The underside of a drone's round motor pod is open by about 220 mm, and this part closes it while letting out some 35 litres of warm air a second. Taking the motor's axis as centre, it hangs from four 10 mm posts with M5 threads on a 132 mm square; a rubber edging for 2 mm sheet, 218.5 mm across, goes round its rim; and from the side toward the craft's middle a fairing's tongue, about 32 mm wide, reaches in to 85 mm from the centre at the same level. It carries nothing but its own weight and the air, outdoors, and must come off for work on the motor; 20 are needed a year.

A flat disc is enough, since nothing loads it. The edging asks for 2 mm sheet, and I laser-cut it from 5052 without tooling. At 214 mm across it leaves room for the rubber in the pod's mouth.

Eight wedge-shaped openings run from 24 to 84 mm radius. With the 22 mm hole in the middle they open about 11,600 mm², so 35 l/s leaves at 3 m/s. The wedges are turned by half a pitch. That puts solid spokes on the diagonals, where the four 5.5 mm screw holes lie.

A notch 36 mm wide, cut in to 83 mm from the centre, clears the tongue. It leaves webs of only about 2 mm beside the two nearest openings. They bear no load, but they are what bends first if the grille is dropped. The edges are tumbled, and the disc is painted grey.

The part in OpenSCAD (millimetres):

```openscad
// Pod grille.

$fn = 96;

CLEAR = 5.5;  // M5, ISO 273 medium
GRILLE_D = 214;
GRILLE_T = 2;
GRILLE_EYE = 22;
GRILLE_OPENINGS = 8;
GRILLE_WEDGE = [24, 84, 13];  // wedge: inner and outer radius, half angle
GRILLE_NOTCH_X = -83;
GRILLE_NOTCH_W = 36;
GRILLE_SCREW_PITCH = 132;
GRILLE_FILLET = 4;

function quad(x, y) = [[-x, -y], [x, -y], [x, y], [-x, y]];

function polar(radius, bearing) = radius * [cos(bearing), sin(bearing)];

// Round holes
module holes(points, d) {
    for (p = points) translate(p) circle(d = d);
}

module rounded(r) {
    offset(r) offset(delta = -r) children();
}

GRILLE_SCREWS = quad(GRILLE_SCREW_PITCH / 2, GRILLE_SCREW_PITCH / 2);

module wedge() {
    inner = GRILLE_WEDGE[0];
    outer = GRILLE_WEDGE[1];
    half = GRILLE_WEDGE[2];
    rounded(GRILLE_FILLET)
        polygon([polar(inner, -half), polar(outer, -half), polar(outer, half), polar(inner, half)]);
}

module notch() {
    translate([GRILLE_NOTCH_X - GRILLE_D / 2, -GRILLE_NOTCH_W / 2])
        rounded(GRILLE_FILLET)
            square([GRILLE_D / 2, GRILLE_NOTCH_W]);
}

module outline() {
    difference() {
        circle(d = GRILLE_D, $fn = 360);
        for (i = [0 : GRILLE_OPENINGS - 1])
            rotate((i + 0.5) * 360 / GRILLE_OPENINGS) wedge();
        notch();
        holes([[0, 0]], GRILLE_EYE);
        holes(GRILLE_SCREWS, CLEAR);
    }
}

linear_extrude(GRILLE_T) outline();
```
